In each of a robot's two largest joints, six power transistors on a Ø90 mm circuit board switch 35 A in a closed housing without a fan. Their heat must reach two Ø12 mm aluminium posts, clamped by M4 screws, which stand 53.5 mm from the joint's axis at 66° and 114°. The transistors sit in pairs, each under a soft 14 × 8 mm pad; the pads' centres lie at 42° and 152°, 34 mm out, and at 90°, 28 mm out. Three things are in the way: a turning hub of Ø29 mm on the axis, a hexagonal board pillar, 5.5 mm across flats, at 60° and 35 mm out, and the motor's plug at 90°, 39 mm out, with three leads 6.2 mm apart. The next turning part lies 6 mm above the pads. Two joints per arm make 1,600 a year.

Pads and posts can share one plane, so a flat sheet joins them. 5052 aluminium conducts well and is cheap to laser, and the odd outline costs nothing extra. At 3 mm thick it carries heat sideways and still keeps 3 mm from the turning part above.

The outline goes round the obstacles. Its inner edge stays about 18 mm from the axis, over 3 mm clear of the hub. Between the two posts a notch 26 mm wide lets the motor's plug and leads through. The board pillar passes through a Ø8 mm hole without touching.

Three areas cover the pads, and two lobes end under the posts, where 4.5 mm holes take the clamping screws. The posts then press on bare metal, and only the pads are soft. Corners are rounded to 2 mm.

CAD program (CadQuery, mm):

```python
"""Heat plate."""

import math
import cadquery as cq

CLEAR = {2: 2.4, 3: 3.4, 4: 4.5, 5: 5.5, 6: 6.6, 12: 13.5}
STUD_PCD = 70
STUD_AT = 60
HEAT_PLATE_T = 3
HEAT_POSTS = (53.5, (66, 114))
HEAT_PLATE = [(-8, 19), (8, 19), (15, 11), (40, 22), (40, 38), (27, 53.5), (13, 57), (13, 35), (-13, 35), (-13, 57), (-27, 53.5), (-42, 24), (-40, 10), (-18, 6)]
HEAT_PLATE_R = 2
HEAT_PLATE_HOLE = 8


def polar(r, angle):
    return r * math.cos(math.radians(angle)), r * math.sin(math.radians(angle))


def post_holes():
    return [polar(HEAT_POSTS[0], angle) for angle in HEAT_POSTS[1]]


plate = (
    cq.Workplane("XY")
    .polyline(HEAT_PLATE)
    .close()
    .extrude(HEAT_PLATE_T)
    .edges("|Z")
    .fillet(HEAT_PLATE_R)
)
plate = plate.pushPoints(post_holes()).circle(CLEAR[4] / 2).cutThruAll()
plate = plate.pushPoints([polar(STUD_PCD / 2, STUD_AT)]).circle(HEAT_PLATE_HOLE / 2).cutThruAll()

result = plate
```
